Where the power lead enters a servo motor, a hood has to cover the opening, seal it to IP65 and take a 200 N pull on the lead. It stands on a flat housing top, 35 mm wide, on a rubber gasket 1 mm thick that should be squeezed by a fifth. Measured from the hood's front edge and the housing's surface, the 6 mm lead enters at the front, 6.3 mm up, in a rubber bush 8.6 mm across and 3 mm long. Behind that its jacket ends in a block 12 mm wide, 3.5 long and 8.7 high, which reaches 4 mm above the lead's axis. Two M2.5 screws stand 10 mm either side, 9.5 mm back, in a wall that allows them 4 mm of thread. The wires go down 18 mm back, beside an earth screw 4.2 mm high. The housing ends at 25 mm, and 20 mm of height is free. We need 12,000 each year.

The hood is all pockets and thin walls, so it is moulded, in PA6-GF30 for stiffness at the screws. Walls are 2 mm. It is 27.5 mm wide, 24 long and 12.7 high; the sides and the back slope in above the skirt, since only the lead needs the full height.

The doorway is an arch of 8.2 mm, which squeezes the 8.6 mm bush. Just behind it a pocket with 0.2 mm of play holds the block. A pull brings the block's ears against the front wall on both sides of the arch, so the load doesn't rest on the rubber. The front leans by 3 degrees because the mould's halves shut on each other in the doorway.

Round each screw a boss of 4.6 mm stands 0.8 mm below the underside. It meets the housing and stops the gasket's squeeze at 20%. The screw heads sit 5.2 mm up, so M2.5 x 10 screws reach 4 mm into the wall.

CAD program (FreeCAD, mm):

```python
"""Power hood. z = 0 is its underside, 0.8 above the housing's surface; y runs back from its front edge."""

import math
import FreeCAD as App
import Part
from FreeCAD import Vector

SHORT_DRAFT = 1.5
M25_FREE = 2.9
length, width, height = 24, 27.5, 12.7
top_width, skirt = 19.5, 4.2
top_length, back = 17.5, 5.5
screw_x, screw_y, seat, lead_z = 10, 9.5, 5.2, 5.5
HOOD_WALL, HOOD_HEAD_D, HOOD_BOSS_D = 2, 5.4, 8.4
HOOD_FRONT_R, HOOD_REAR_R, HOOD_EDGE_R = 1, 4, 0.6
HOOD_FRONT_DRAFT = 3  # the mould's halves shut on each other in the lead's doorway
GASKET_GAP = 0.8
BUSH_D = 8.6
HOOD_STOP_D = 4.6
BUSH_SQUEEZE, BUSH_LENGTH = 0.4, 3
ANCHOR_W = 12
ANCHOR_LENGTH = 3.5
ANCHOR_D = 8
ANCHOR_PLAY, POCKET_WALL, CORES_WAY = 0.2, 1.4, 6.4
JACKET_END = BUSH_LENGTH + ANCHOR_LENGTH
POCKET_END = JACKET_END + ANCHOR_PLAY + POCKET_WALL


def drafted_block(w, y_front, y_back, h, draft, front_draft):
    """A block standing on z = 0, its walls leaning inwards by their drafts."""
    x = w / 2
    lean = h * math.tan(math.radians(draft))
    front_lean = h * math.tan(math.radians(front_draft))
    # a wedge narrows along y, so it is made lying down and then stood up
    block = Part.makeWedge(-x, 0, -y_back, -y_back + lean, -x + lean,
                           x, h, -y_front, -y_front - front_lean, x - lean)
    block.rotate(Vector(0, 0, 0), Vector(1, 0, 0), 90)
    return block


def outline(corners):
    """A closed figure through corners."""
    points = [Vector(*c) for c in corners]
    return Part.Face(Part.makePolygon(points + points[:1]))


def hood_screws():
    """Places of the screws, across and along; they count from the hood's front."""
    return [(side * screw_x, screw_y) for side in (-1, 1)]


def screw_cones(d, z):
    """Round columns at the screws, widening upwards by 1 degree."""
    widening = height * math.tan(math.radians(1))
    return [Part.makeCone(d / 2, d / 2 + widening, height, Vector(x, y, z)) for x, y in hood_screws()]


def anchor_pocket(h, taper, wall=0):
    """The anchor's room, behind the outlet's front; with a wall, the frame round it."""
    margin = ANCHOR_PLAY + wall
    return drafted_block(ANCHOR_W + 2 * margin, BUSH_LENGTH - margin, JACKET_END + margin, h, taper, taper)


def hood_form(inset=0):
    """A block with sloping sides and back; with an inset, the room inside it."""
    top = height - inset
    side_slope = (width - top_width) / 2 / (height - skirt)
    back_slope = (length - top_length) / (height - back)
    x = top_width / 2 - inset * (math.hypot(1, side_slope) - side_slope)
    y = top_length - inset * (math.hypot(1, back_slope) - back_slope)

    form = drafted_block(width - 2 * inset, inset, length - inset, height + 1, SHORT_DRAFT, HOOD_FRONT_DRAFT)
    corners = [e for e in form.Edges if e.BoundBox.ZLength > 1 and e.CenterOfMass.y < length / 2]
    form = form.makeFillet(HOOD_FRONT_R, corners)
    corners = [e for e in form.Edges if e.BoundBox.ZLength > 1 and e.CenterOfMass.y > length / 2]
    form = form.makeFillet(HOOD_REAR_R - inset, corners)

    across = outline([(-x - side_slope * top, -length, 0), (x + side_slope * top, -length, 0),
                      (x, -length, top), (-x, -length, top)])
    along = outline([(-width, -1, -1), (-width, y + back_slope * (top + 1), -1),
                     (-width, y - back_slope, top + 1), (-width, -1, top + 1)])
    form = form.common(across.extrude(Vector(0, 3 * length, 0)))
    form = form.common(along.extrude(Vector(2 * width, 0, 0)))
    return form.removeSplitter()


def top_edges(shape, z):
    """The long edges round the top face at height z."""
    return [e for e in shape.Edges if abs(e.CenterOfMass.z - z) < 0.001 and e.Length > 3]


def hood_envelope():
    envelope = hood_form()
    envelope = envelope.makeFillet(HOOD_EDGE_R, [e for e in top_edges(envelope, height) if e.CenterOfMass.y > 1])
    return envelope.cut(screw_cones(HOOD_HEAD_D, seat))


def arch(d, h, depth):
    """The doorway of a lead: round above its axis, and widening a little to the floor."""
    arc = Part.Arc(Vector(d / 2, 0, h), Vector(0, 0, h + d / 2), Vector(-d / 2, 0, h)).toShape()
    sides = Part.makePolygon([Vector(-d / 2, 0, h), Vector(-d / 2 - 0.2, 0, 0),
                              Vector(d / 2 + 0.2, 0, 0), Vector(d / 2, 0, h)])
    door = Part.Face(Part.Wire([arc] + sides.Edges))
    return door.extrude(Vector(0, depth, 0))


room = hood_form(HOOD_WALL)
room = room.makeFillet(HOOD_WALL / 4, top_edges(room, height - HOOD_WALL))
room = room.cut(screw_cones(HOOD_BOSS_D, 0))
room = room.cut(anchor_pocket(height, -0.6, POCKET_WALL))

shell = hood_envelope().cut(room)
shell = shell.cut(anchor_pocket(lead_z + ANCHOR_D / 2 + ANCHOR_PLAY, 0.6))
shell = shell.cut(arch(BUSH_D - BUSH_SQUEEZE, lead_z, BUSH_LENGTH + 1))
shell = shell.cut(arch(CORES_WAY, lead_z, POCKET_END + 0.5))
for x, y in hood_screws():
    shell = shell.fuse(Part.makeCylinder(HOOD_STOP_D / 2, GASKET_GAP, Vector(x, y, -GASKET_GAP)))
for x, y in hood_screws():
    shell = shell.cut(Part.makeCylinder(M25_FREE / 2, height + 2, Vector(x, y, -GASKET_GAP - 1)))

result = shell.removeSplitter()
Part.show(result)
```
